Between motor and brake of a robot joint, one piece closes the motor's room, holds the shaft's rear bearing and carries the brake. It must centre the shaft without play, yet come out again. Stations run rearward from the motor housing's rear face.

- Housing: bore 102.2; M2.5 threads on a 97 circle at 60° + 90° steps; 3 mm dowel at 270°, reaching 4.
- Stator stack ends at −2; end turns, 74 to 89 across, reach 2.3. The rotor, 54 to 69.4 across, turns up to −1.5.
- Bearing 45 × 58 × 7 from −1 to 6, pushed rearward with 330 N by a spring, and with up to 260 N more by the gear at peak torque.
- Brake: flange 90 × 2 from 7, four M2.5 screws on an 82 circle at 45°.
- Outer shell: bore 104.5, seats at 10.5; four M2.5 screws on the 97 circle from 40°, dowel at 180°.
- Plug bracket at 10.5: two M2 screws on a 95 circle at 70° and 110°.
- Phase leads pass at radius 44.1, 90°, with room for a 20.4 × 8.2 plug; thermistor leads at 41.5, 292°.
- 1,000 a year.

Play at the spigot would move the shaft, so the spigot is 102.25 mm in a 102.2 mm bore. Four screws draw it home. The shell's four threads run right through, so screws in them can jack the seat out against the stator stack.

The piece is turned from 6061-T6, with both pilots and the bearing seat in one chucking, then milled. The bearing sits in a 58.02 mm bore against a 1 mm lip, which takes the 590 N with about 3 MPa of shear. A demountable retaining compound fills the 0.02 mm between ring and bore; without it the shaft would have play there.

A ring-shaped room, 64 to 92 mm across and 3 mm deep from the seam, clears the end turns by 0.7 mm. The 4 mm web behind it holds the brake's threads. The brake's flange drops into a 90 mm recess.

Screw heads toward the housing sink into open pockets with a floor at 5 mm, below the rim on which the shell seats. A slot of 21.6 × 9.4 mm lets the phase plug through.

The part in build123d (millimetres):

```python
"""Brake seat. Closes the motor's room; carries the rear bearing and the brake, and pilots the shell."""

import math
from build123d import *

EDGE = 0.3
LEAD = 0.5
SLIP = 0.04
BOND = 0.02
SHELL_PLAY = 0.07
PITCH = {1.6: 0.35, 2: 0.4, 2.5: 0.45, 4: 0.7, 5: 0.8}
CLEAR = {1.6: 1.8, 2: 2.2, 2.5: 2.9, 4: 4.5, 5: 5.5}
DOWEL_PRESS = 2.98
DOWEL_SLIP = 3.1
MAIN_BEARING = (45, 58, 7, 3.5, 22)  # 6809ZZ; C3, as the warm aluminium shaft grows into it
STATOR_D = 102
LEDGE_D = 92
RELIEF_D = 54.5
STATOR_SEAT_D = STATOR_D + 0.2
TIE_PCD = 97  # the long screws pass through notches in the stator's yoke
SHELL_BORE = 104.5
SEAT_SPIGOT_L, SEAT_HUB_D, SEAT_HUB_L, SEAT_FLOOR, SEAT_FACE, SEAT_L, SEAT_LIP = 1.8, 64, 0.8, 3, 7, 10.5, 1
SEAT_POCKET_W, SEAT_POCKET_FLOOR = 5.4, 5
SEAT_GRIP = 0.05  # on diameter at the spigot (H7/r6), so it never has play: the tie screws draw it home with about 800 N, and the four through threads jack it out
BRAKE_FLANGE_D = 90
BRAKE_PCD = 82
LEAD_RAY = 292
PHASE_AT, WINDING_SENSOR_AT = (44.1, 0, 90), (41.5, 0, LEAD_RAY)
PHASE_WAY = (21.6, 9.4)
SENSOR_WAY = 6
HOLDER_PCD = 95
HOLDER_SPREAD = 20
UP = (Align.CENTER, Align.CENTER, Align.MIN)


def ray(along, across, angle):
    """The point that lies along a ray from the axis, and to its left."""
    c, s = math.cos(math.radians(angle)), math.sin(math.radians(angle))
    return along * c - across * s, along * s + across * c


def circle(pcd, count, start=0):
    return [ray(pcd / 2, 0, start + 360 * k / count) for k in range(count)]


SEAT_ANGLE, STATOR_DOWEL_ANGLE = 60, 270
SEAT_SPOTS, STATOR_DOWEL = circle(TIE_PCD, 4, SEAT_ANGLE), circle(TIE_PCD, 1, STATOR_DOWEL_ANGLE)
SHELL_SPOTS, SHELL_DOWEL = circle(TIE_PCD, 4, 40), circle(TIE_PCD, 1, 180)
BRAKE_SPOTS = circle(BRAKE_PCD, 4, 45)
HOLDER_SPOTS = [ray(HOLDER_PCD / 2, 0, PHASE_AT[2] + side * HOLDER_SPREAD) for side in (-1, 1)]
LONG_DOWEL_SUNK = 4
M2_THREAD = 4.8


def outline(corners):
    """The points (radius, z) of a half section, with its chamfers."""
    plain, points = [Vector(c[0] / 2, c[1]) for c in corners], []
    for k, corner in enumerate(corners):
        sides = (plain[k - 1], plain[(k + 1) % len(plain)]) if len(corner) > 2 else ()
        points += [plain[k] + (side - plain[k]).normalized() * corner[2] for side in sides] or [plain[k]]
    return [(p.X, p.Y) for p in points]


def section(corners):
    with BuildSketch(Plane.XZ) as sketch:
        Polygon(*outline(corners), align=None)
    return sketch.sketch


def ring(bore, d, z0, z1):
    return section([(bore, z0), (d, z0), (d, z1), (bore, z1)])


def drill(spots, d, z0, z1):
    with Locations(*[(x, y, min(z0, z1)) for x, y in spots]):
        Cylinder(d / 2, abs(z1 - z0), align=UP, mode=Mode.SUBTRACT)


def tap_blind(spots, d, z, depth):
    """A thread from z, with three pitches of core hole beyond it."""
    drill(spots, d, z, z + depth)
    drill(spots, d - PITCH[d], z, z + depth + math.copysign(3 * PITCH[d], depth))


def way_slot(place, size):
    """A slot across a ray, for a plug and its leads."""
    with BuildSketch() as sketch:
        with Locations(ray(*place)):
            SlotOverall(*size, rotation=place[2] + 90)
    return sketch.sketch


SEAT_SPIGOT_D = STATOR_SEAT_D + SEAT_GRIP
SHELL_PILOT_D = SHELL_BORE - SHELL_PLAY
SEAT = [
    (MAIN_BEARING[1] + BOND, -SEAT_HUB_L, LEAD), (LEDGE_D, -SEAT_HUB_L), (LEDGE_D, -SEAT_SPIGOT_L, EDGE),
    (SEAT_SPIGOT_D, -SEAT_SPIGOT_L, EDGE), (SEAT_SPIGOT_D, 0), (SHELL_PILOT_D, 0), (SHELL_PILOT_D, SEAT_L, LEAD),
    (BRAKE_FLANGE_D + SLIP, SEAT_L, LEAD), (BRAKE_FLANGE_D + SLIP, SEAT_FACE), (RELIEF_D, SEAT_FACE, EDGE),
    (RELIEF_D, SEAT_FACE - SEAT_LIP), (MAIN_BEARING[1] + BOND, SEAT_FACE - SEAT_LIP),
]

with BuildPart() as seat:
    revolve(section(SEAT), Axis.Z)
    revolve(ring(SEAT_HUB_D, LEDGE_D, -SEAT_SPIGOT_L, SEAT_FLOOR), Axis.Z, mode=Mode.SUBTRACT)  # room for the winding
    with BuildSketch(Plane.XY.offset(SEAT_POCKET_FLOOR)):
        with PolarLocations(TIE_PCD / 2 + SEAT_POCKET_W / 2, len(SEAT_SPOTS), SEAT_ANGLE):
            SlotCenterToCenter(SEAT_POCKET_W, SEAT_POCKET_W)
    extrude(amount=SEAT_L, mode=Mode.SUBTRACT)
    extrude(way_slot(PHASE_AT, PHASE_WAY), amount=SEAT_L, both=True, mode=Mode.SUBTRACT)
    drill([ray(*WINDING_SENSOR_AT)], SENSOR_WAY, 0, SEAT_FACE)
    tap_blind(HOLDER_SPOTS, 2, SEAT_L, -M2_THREAD)
    drill(SEAT_SPOTS, CLEAR[2.5], -SEAT_SPIGOT_L, SEAT_L)
    drill(SHELL_SPOTS, 2.5, -SEAT_SPIGOT_L, SEAT_L)
    drill(BRAKE_SPOTS, 2.5, 0, SEAT_FACE)
    drill(STATOR_DOWEL, DOWEL_SLIP, -SEAT_SPIGOT_L, SEAT_L)
    drill(SHELL_DOWEL, DOWEL_PRESS, SEAT_L, SEAT_L - LONG_DOWEL_SUNK - LEAD)

result = seat.part
```
